We need the top of the pedestal for a floor-standing painting arm. It carries the arm's iron base and also closes it from below, since the base is open underneath and holds air at up to 70 mbar.

Datum: the waist axis, on the plate's upper face. The base's foot is 376 mm square, its corners cut by 46 mm along each side, and its round opening is 320 mm across. Eight M12 screws come down through it at (±165, ±125) and (±125, ±165) and reach 16 mm below the datum face. Two 8 mm dowels at (145, -145) and (-145, 145) reach 8 mm down. Below, a 273 mm pipe with an 8 mm wall is welded on centrally.

The arm tips the joint with about 2 kN m and twists it with 1.2. Solvent mist all round. 300 a year.

The plate must be flat and airtight after a weld that will pull it out of shape. I cut it by laser from S235, which welds well, leave stock on top, and face it to 18 mm once the pipe is on. Two 9 mm holes, sunk from above, take the screws that hold it during facing; they lie outside the seal.

At 18 mm the M12 threads run right through and the screws get their 16 mm. The worst screw pulls about 1.6 kN, 70 mm outside the pipe. Over 100 mm of plate width that is some 20 MPa.

An O-ring of 4 mm cord lies in a groove 5 wide and 3.1 deep, which squeezes it by 22%. At 174.5 mm radius it clears the 160 mm opening and stays inside all screws and dowels, so their through holes can't leak. The outline is 384 mm across and follows the foot 4 to 6 mm outside it. Its rims are broken by 0.5 mm before painting.

CAD program (CadQuery, mm):

```python
"""Top plate. Its underside is z = 0, so the brief's datum, the upper face, is z = 18."""

import cadquery as cq

LEAD_IN = 0.5
EDGE_BREAK = 0.5  # on the rims of both faces
JIG_POINT = 118  # the angle of the drill's point
DOWEL = 8
TOP_PLATE, TOP_PLATE_T = 384, 18
CLAMP_HOLES, CLAMP_HOLE, CLAMP_SINK = [(145, 145), (-145, -145)], 9, (18, 4)  # for the screws that hold it while it is faced
FOOT_RING, FOOT_GROOVE = (345, 4), (5, 3.1)  # the O-ring that shuts the base: bore, cord; its groove: width, depth
FOOT_CORNER = 46
FOOT_HOLES = (165, 125)
FOOT_DOWELS = [(145, -145), (-145, 145)]
FOOT_BOLT = 12


def foot_outline(size, r=20):
    """The centres of the outline's corner arcs."""
    a, b = size / 2 - r, size / 2 - FOOT_CORNER - 8
    return [(a, -b), (a, b), (b, a), (-b, a), (-a, b), (-a, -b), (-b, -a), (b, -a)]


FOOT_RING_R = sum(FOOT_RING) / 2

plate = (
    cq.Workplane("XY")
    .polyline(foot_outline(TOP_PLATE))
    .close()
    .offset2D(20)
    .extrude(TOP_PLATE_T)
    .faces("|Z")
    .edges()
    .chamfer(EDGE_BREAK)
)

# Tapped holes for the foot's screws
x, y = FOOT_HOLES
plate = plate.faces(">Z").workplane().rarray(2 * x, 2 * y, 2, 2).hole(FOOT_BOLT)
plate = plate.faces(">Z").workplane().rarray(2 * y, 2 * x, 2, 2).hole(FOOT_BOLT)

# Dowel holes, with a lead-in at the upper face
plate = plate.faces(">Z").workplane().pushPoints(FOOT_DOWELS).cskHole(DOWEL, DOWEL + 2 * LEAD_IN, 90)

# Clamp holes, sunk with a pointed drill
sink_d, sink_depth = CLAMP_SINK
plate = plate.faces(">Z").workplane().pushPoints(CLAMP_HOLES).circle(sink_d / 2).cutBlind(-sink_depth)
plate = (
    plate.faces(">Z")
    .workplane(offset=-sink_depth)
    .pushPoints(CLAMP_HOLES)
    .cskHole(CLAMP_HOLE, sink_d, JIG_POINT)
)

# Lead-ins of all the holes at the underside
plate = (
    plate.faces("<Z")
    .edges("%CIRCLE")
    .filter(lambda e: e.radius() < 10)
    .chamfer(LEAD_IN)
)

# O-ring groove
width, depth = FOOT_GROOVE
plate = (
    plate.faces(">Z")
    .workplane()
    .circle(FOOT_RING_R + width / 2)
    .circle(FOOT_RING_R - width / 2)
    .cutBlind(-depth)
)

result = plate
```
